Please design the push piece for the release of a plug-in power module. It sits on a steel tongue that sticks out of the front panel, and the thumb pushes it to the right.

Datum: the centre of a 3.2 mm hole in the tongue, at its upper face. The tongue is 0.6 thick and 6.5 wide, centred on the hole, and ends 3.8 in front of it. The panel's face is 7.2 behind. The module's top is 2.5 above and its left side 8.35 to the left. A mains inlet begins 13.5 below. Nothing may reach more than 12.8 in front.

The thumb gives up to 12 N and moves the piece about 6 mm. Hands and cartons will also knock it from above, and the thin tongue shouldn't be bent by that. It must be easy to spot and be flame-retardant. It can't be allowed to twist on the tongue. 20,000 a year.

A bare 0.6 mm tongue is too sharp for a thumb, so I put a cap over it, moulded in dark red flame-retardant PC-ABS. The cap is 10 wide, 13.4 long without its heel and 9 high, with walls of about 1.4 mm. It is open underneath and at the back, so it slips over the tongue and leaves a plain two-part mould, with 1° of draft.

One countersunk M3 screw holds it. The hollow is about 6.9 mm wide at the tongue, 0.2 mm free on each side, so the cap can't twist. The same walls keep a 5.5 mm square nut from turning, since its diagonal is 7.8 mm.

The thumb's side is a rounded face that sweeps from the left wall to the nose, with six upright grooves for grip. At the foot, a small heel reaches back to 1.1 mm from the panel. When a knock tips the nose down, the heel meets the panel and takes the load off the tongue.

The part in FreeCAD (millimetres):

```python
"""Thumb tab. A cap that lies on the steel tongue at z = 0, with its screw at x = y = 0."""

import math

import FreeCAD as App
import Part
from FreeCAD import Vector

SINK_D = 5.5
TONGUE_X = (-36.9, -30.4)
TAB_AT = (sum(TONGUE_X) / 2, -7.2)  # the screw's place in the module: x from its middle, as for the tongue, and y from the panel's face
TAB_W, TAB_H, TAB_WALL, TAB_BACK, TAB_NOSE, TAB_GROOVES = 10, 9, 1.5, 4, 9.5, 6
TAB_FOOT, HEEL_GAP = TAB_WALL - TAB_H, 1.1
Z = Vector(0, 0, 1)


def tab_plan(inset, draft=0):
    """The thumb tab from above, about its screw; the inset one is open at the back.

    The whole outline is drawn in by draft.
    """
    half, nose = TAB_W / 2 - inset, TAB_NOSE - inset
    back = TAB_BACK + inset

    # the arc under the thumb
    radius = 9 - inset
    start, end = Vector(-half, -2, 0), Vector(half, -nose, 0)
    chord = end - start
    rise = math.sqrt(radius**2 - (chord.Length / 2) ** 2)
    centre = (start + end) * 0.5 + Vector(-chord.y, chord.x, 0).normalize() * rise

    def rounding(x, r):
        """Centre of a fillet inside the arc, and the angle at which they meet."""
        dx = x - centre.x
        dy = -math.sqrt((radius - r) ** 2 - dx**2)
        return centre + Vector(dx, dy, 0), math.degrees(math.atan2(dy, dx)) + 360

    nose_r, side_r = 2.5 - inset, 3 - inset
    nose_at, nose_angle = rounding(half - nose_r, nose_r)
    side_at, side_angle = rounding(side_r - half, side_r)

    def arc(r, at, first, last):
        return Part.makeCircle(r - draft, at, Z, first, last)

    def line(a, b):
        return Part.makeLine(a.valueAt(a.LastParameter), b.valueAt(b.FirstParameter))

    side = arc(side_r, side_at, 180, side_angle)
    thumb = arc(radius, centre, side_angle, nose_angle)
    tip = arc(nose_r, nose_at, nose_angle, 360)
    right = arc(1, Vector(half - 1, back - 1, 0), 0, 90)
    left = arc(1, Vector(1 - half, back - 1, 0), 90, 180)
    return Part.Wire(
        [side, thumb, tip, line(tip, right), right, line(right, left), left, line(left, side)]
    )


def tab_body(inset, height):
    foot = tab_plan(inset)
    top = tab_plan(inset, height * math.tan(math.radians(1)))
    top.translate(Vector(0, 0, height))
    return Part.makeLoft([foot, top], True, True).translated(Vector(0, 0, TAB_FOOT))


thumb = max(tab_plan(0).Edges, key=lambda e: e.Length)
# each cone is turned to keep its seam outside the tab
grooves = [
    Part.makeCone(0.3, 0.5, TAB_H, Vector(p.x, p.y, TAB_FOOT)).rotated(p, Z, 180)
    for p in thumb.discretize(2 * TAB_GROOVES + 1)[1::2]
]
# a heel that meets the panel under a knock from above
heel = Part.makeBox(
    1.2, -TAB_AT[1] - HEEL_GAP, 3, Vector(0.8 - TAB_W / 2 - 1.2 / 2, 0, TAB_FOOT)
)

sink_depth = SINK_D / 2 - 1.6
drill = Part.makeCylinder(1.6, TAB_H, Vector(0, 0, TAB_FOOT))
sink = Part.makeCone(1.6, SINK_D / 2, sink_depth, Vector(0, 0, TAB_WALL - sink_depth))

tab = tab_body(0, TAB_H)
top_face = max(tab.Faces, key=lambda f: f.CenterOfMass.z)
tab = tab.makeFillet(0.5, top_face.Edges)
tab = tab.cut(grooves).fuse(heel)
tab = tab.cut(tab_body(TAB_WALL - 0.1, -TAB_FOOT))  # hollow underneath
tab = tab.cut(drill).cut(sink)

result = tab.removeSplitter()
Part.show(result)
```
